A wheel sensor's wire runs along a suspension strut and needs a holder on the strut's tube. Measure radii from the tube's axis and heights from the underside of the grommet's groove.

- The tube is 50 mm outside, of weldable steel, and is painted after the holder is fixed to it.
- The rubber grommet has a 20 mm neck with a groove 3 mm high. Its centre sits at radius 49 mm, and it slides in from outside.
- Looking outward, the neck's left flank has a notch 5 mm wide, 4 mm deep and 8 mm high, by which it must be kept from turning and sliding out.
- The wire may be tugged with 100 N along the tube.
- Free room: out to radius 70 mm, and 25 mm below the groove.
- Salt spray and stones; 20,000 a year.

One blank of 2.5 mm S355 can be foot, arm and fork together, and it enters the 3 mm groove with 0.5 mm to spare. A press forms it, it is welded on, and the tube's paint covers it.

The foot runs 15 mm down the tube and is curved to its 25 mm radius, so it lies close for the weld. The neck is 19 mm wide. A 100 N tug on a lever of about 23 mm gives 6 × 2,275 / (19 × 2.5²) = 115 MPa there.

The fork is 32 mm wide round a 20 mm slot, which leaves fingers of 6 mm, wide enough to blank cleanly. It ends at radius 63 mm, and the outer corners are rounded.

A tab 4 mm wide is bent up from the slot's left edge at radius 49 mm. It reaches 3.75 mm into the slot and stands 7 mm above the underside, so it fills the grommet's notch and locks it without another part.

CAD program (CadQuery, mm):

```python
"""Line bracket. A fork for the sensor wire's grommet, on a saddle that lies on the tube."""

import cadquery as cq

bracket_t = 2.5
neck_w = 19
foot_length = 15  # the weld bead across its end is not drawn
fork_w, fork_flare, fork_root, fork_tip, slot_w, slot_x = 32, 37, 43, 63, 20, 49
key_w, key_h = 4, 7
tube_d = 50


def shell(t, bend):
    """A round wall of thickness t, up the tube and out into a flange, with a bend of that inside radius."""
    r = tube_d / 2
    bend_r = r + t + bend  # centre of the bend, at z = -bend
    return (
        cq.Workplane("XZ")
        .moveTo(r, -foot_length)
        .lineTo(r, -bend)
        .tangentArcPoint((bend_r, t), relative=False)
        .lineTo(fork_tip + 5, t)
        .lineTo(fork_tip + 5, 0)
        .lineTo(bend_r, 0)
        .tangentArcPoint((r + t, -bend), relative=False)
        .lineTo(r + t, -foot_length)
        .close()
        .revolve(360, (0, 0, 0), (0, 1, 0))
    )


def fork_blank():
    side = [(0, neck_w / 2), (fork_flare, neck_w / 2), (fork_root, fork_w / 2), (fork_tip, fork_w / 2)]
    base = cq.Workplane("XY", origin=(0, 0, -foot_length))
    slot = (
        base.center(fork_tip, 0)
        .slot2D(2 * (fork_tip - slot_x) + slot_w, slot_w)
        .extrude(2 * foot_length)
    )
    return (
        base.polyline(side + [(x, -y) for x, y in reversed(side)])
        .close()
        .extrude(2 * foot_length)
        .cut(slot)
        .edges("|Z")
        .edges(cq.selectors.BoxSelector((1, -fork_w, -1), (fork_root + 1, fork_w, 1)))
        .fillet(2 * bracket_t)
        .edges("|Z")
        .edges(">X")
        .fillet(bracket_t)
    )


def bracket_key():
    """The bent tab that keeps the grommet from turning or sliding out."""
    y = slot_w / 2 - bracket_t
    bend_y, bend_z = y + bracket_t, 1.5 * bracket_t  # centre of the bend
    return (
        cq.Workplane("YZ", origin=(slot_x - key_w / 2, 0, 0))
        .moveTo(slot_w / 2 + 1, 0)
        .lineTo(bend_y, 0)
        .tangentArcPoint((y - bracket_t / 2, bend_z), relative=False)
        .lineTo(y - bracket_t / 2, key_h)
        .lineTo(y + bracket_t / 2, key_h)
        .lineTo(y + bracket_t / 2, bend_z)
        .tangentArcPoint((bend_y, bracket_t), relative=False)
        .lineTo(slot_w / 2 + 1, bracket_t)
        .close()
        .extrude(key_w)
    )


result = fork_blank().intersect(shell(bracket_t, bracket_t)).union(bracket_key())
```
